- Covers the wheel screw of a classroom robot car; staff take it out to change a wheel and push it back.
- Datum: the face that the screw head sits on, measured outward.
- Recess in the plastic wheel: 11 mm in diameter up to 3.4, then slightly flared to 4.9.
- Screw head: 7.6 mm across, top at 2.2.
- It must stay in at 160 rpm and through knocks, yet come out with a small screwdriver.
- No load but its own weight. Dry rooms.
- 8,000 a year.

A plug that is pushed in and prised out many times should give way itself, so I mould it in natural rubber. A ring 11.5 mm across grips the 11 mm recess. It is squeezed by 0.25 mm a side, about a sixth of the wall behind it. The rest of the body is 10.7 mm and slides in freely.

The skirt has an 8.4 mm bore and passes over the screw head with 0.4 mm all round. The ceiling lies 1.6 mm above the skirt's end and stops on the head, so the cap can't be pushed too deep. At 2.8 mm high, its top then lies level with the end of the straight recess.

A 2.5 mm notch at the edge lets a screwdriver's blade in under the top. The mould parts at the ring.

The part in FreeCAD (millimetres):

```python
"""Centre cap. z = 0 is the end of its skirt; its ceiling stops on the wheel screw's head."""

import FreeCAD as App
import Part
from FreeCAD import Vector

CAP_D = 10.7
CAP_NOTCH_W, CAP_NOTCH_R = 2.5, 3.8  # lets a screwdriver's blade under its top
CAP_H, CAP_T, CAP_BORE, CAP_RING_D, CAP_RING_Z, CAP_RING_W = 2.8, 1.2, 8.4, 11.5, 0.8, 0.4

ring, body, ceiling = CAP_RING_D / 2, CAP_D / 2, CAP_H - CAP_T
points = [(CAP_BORE / 2 + 0.1, 0), (body, 0), (ring, CAP_RING_Z), (ring, CAP_RING_Z + CAP_RING_W), (body, CAP_RING_Z + 2 * CAP_RING_W),
          (body, CAP_H), (0, CAP_H), (0, ceiling), (CAP_BORE / 2, ceiling)]
profile = Part.Face(Part.makePolygon([Vector(x, 0, z) for x, z in points + points[:1]]))
cap = profile.revolve(Vector(0, 0, 0), Vector(0, 0, 1), 360)
notch = Part.makeBox(CAP_D, CAP_NOTCH_W, CAP_H, Vector(CAP_NOTCH_R, -CAP_NOTCH_W / 2, ceiling))
cap = cap.cut(notch)

result = cap
Part.show(result)
```
